- Job: a seat for the clutch spring on the drive axle of a cutting carriage, passing the spring's force to a circlip.
- The axle is 14.96 mm in diameter here and turns at about 3 rpm at most, together with circlip, spring and this part.
- Measured along the axle from the circlip's groove edge: circlip at 0, end of the spring at 46.9 mm.
- Circlip: for a 15 mm shaft, its ring about 17.8 mm in diameter.
- Spring: 20 mm outside, 1.8 mm wire. It pushes with 48 N engaged and 68 N with the clutch drawn back.
- It must slide on by hand from the axle's far end, past a keyway.
- Dry, some dust. 2,000 a year.

A plain sleeve fills the 46.9 mm between circlip and spring, which lets the spring itself stay short and stiff. I turn it from free-cutting bar and blacken it.

The bore is 15.5 mm. That is 0.54 mm over the axle, so it slides past the keyway without catching and needs no reaming. The outside is 22 mm. After the 0.4 mm chamfers the end face runs from 16.3 to 21.2 mm, which covers the whole wire of the spring, 16.4 to 20 mm.

At the other end it meets the circlip's ring between 16.3 and about 17.8 mm. That is some 40 mm², so 68 N presses with less than 2 MPa. Both ends are alike and it can't be fitted the wrong way round.

CAD program (build123d, mm):

```python
"""Spring collar. z runs along the axle: the circlip's groove edge, 0 in the measures above, is at z = -60.9, and the end of the spring at z = -14."""

import math
from collections import namedtuple
from build123d import *

Turned = namedtuple("Turned", "outside bore grooves", defaults=((), ()))  # outlines as (r, z); grooves as (d, from, to)


def steps(z, *rounds, edge=0.4, bore=False):
    """A turned outline upward from z through rounds (d, to) and cones (d, to, d at the end), its square edges chamfered."""
    far = 1000 if bore else -1000
    line = [(far, z)]
    for d, to, *cone in rounds:
        line += [p for p in ((d / 2, z), ((cone or [d])[0] / 2, to)) if p != line[-1]]
        z = to
    line.append((far, z))
    out = []
    for (r0, z0), (r, z), (r1, z1) in zip(line, line[1:], line[2:]):
        if z0 == z and r1 == r and (r0 - r) * far > 0 and edge:
            c = min(edge, 0.5 * abs(r0 - r))
            out += [(r + math.copysign(c, far), z), (r, z + c)]
        elif z1 == z and r0 == r and (r1 - r) * far > 0 and edge:
            c = min(edge, 0.5 * abs(r1 - r))
            out += [(r, z - c), (r + math.copysign(c, far), z)]
        else:
            out.append((r, z))
    return out


def lean(height, angle=1):
    return height * math.tan(math.radians(angle))


PAD_X = 62
SPRING_COLLAR = Turned(steps(1.1 - PAD_X, (22, -14)), steps(1.1 - PAD_X, (15.5, -14), bore=True))


def on(at, way, x=None):
    """The place at a point, with z along way."""
    return Location(Plane(Vector(at), x_dir=x, z_dir=way))


def half_section(shape):
    """The sketch that is revolved about z for a turned piece."""
    hollow = list(shape.bore) or [(0, shape.outside[0][1]), (0, shape.outside[-1][1])]
    with BuildSketch(Plane.XZ) as half:
        Polygon(*shape.outside, *hollow[::-1], align=None)
        for d, z0, z1 in shape.grooves:
            with Locations((d / 2, z0)):
                Rectangle(50, z1 - z0, align=Align.MIN, mode=Mode.SUBTRACT)
    return half.sketch


def outline(plane, *points):
    with BuildSketch(plane) as face:
        turn = sum(a[0] * b[1] - a[1] * b[0] for a, b in zip(points, points[1:] + points[:1]))
        Polygon(*(points if turn > 0 else points[::-1]), align=None)
    return face.sketch


def drill(holes):
    """Cuts drilled, reamed and tapped holes, each with the drill's point."""
    tools = []
    for h in holes:
        r, top = h.d / 2, (h.size or h.d) / 2
        mouth = [(h.sink / 2, 0), (top, h.sink / 2 - top)] if h.sink else [(top, 0)]
        wider = [(top, h.length), (r, h.length)][: 1 + (h.length < h.depth)] if h.size else []
        side = outline(Plane.XZ, (0, -0.5), (mouth[0][0], -0.5), *mouth, *wider, (r, h.depth), (0, h.depth + lean(r, 31)))
        tools.append(Solid.revolve(side.face(), 360, Axis.Z).moved(on(h.at, h.way)))
    if tools:
        add(tools, mode=Mode.SUBTRACT)


shape = SPRING_COLLAR
holes = ()

with BuildPart() as piece:
    revolve(half_section(shape))
    drill(holes)

result = piece.part
```
